Our robot's platform is a frame of 45 x 180 mm aluminium profile, set on edge. Where a lengthwise rail butts against the inside of a cross rail, two M8 x 70 screws pass through the cross rail into the end of the other. I need a part for the outer face of that joint, under the screw heads (14 mm across).

Take the point midway between the two screws as datum. They lie 22.5 mm above and below it, each in the mouth of a level T-slot. The mouths are 10 mm wide and the slots 12.5 deep, and M8 slot nuts fit them. The cross rail ends 100 mm to one side, and its top edge is 45 mm up.

All the rails lie on the floor, but when the robot brakes hard the lengthwise one pulls upward at this joint with 1,600 N. Indoors, dry, sometimes kicked. 1,600 a year.

Without a plate, each 14 mm head would span a 10 mm slot and bear on only 2 mm of aluminium at either side. A steel plate bridges the slots and spreads the clamping force, on which the joint's friction depends.

I make it 190 x 76 mm, which stays 5 mm inside the rail's end and 7 below its top. Six 9 mm holes stand in two rows, 45 apart. The middle pair takes the long screws. The outer four, 75 mm to each side, go to slot nuts, so the plate is held to the cross rail by itself and can't turn.

S235 of 4.76 mm suits the outer screws: an M8 x 16 reaches 11.2 mm into the 12.5 mm slot and fills the nut without touching the floor. The outline and all holes are laser cut in one go, with no bending or tapping, and powder coat takes the kicks.

The model, in OpenSCAD:

```openscad
// Joining plate.

$fn = 96;

eps = 0.01;

clearance_m8 = 9;
rail_w = 45;
joining_plate = [190, 76, 4.76];
joining_pitch = 75;
corner_r = 3;

module joining_plate() {
    difference() {
        linear_extrude(joining_plate.z)
            offset(r = corner_r)
                square([joining_plate.x - 2 * corner_r, joining_plate.y - 2 * corner_r], center = true);

        for (x = [-1:1], y = [-0.5, 0.5])
            translate([x * joining_pitch, y * rail_w, -eps])
                cylinder(d = clearance_m8, h = joining_plate.z + 2 * eps);
    }
}

joining_plate();
```
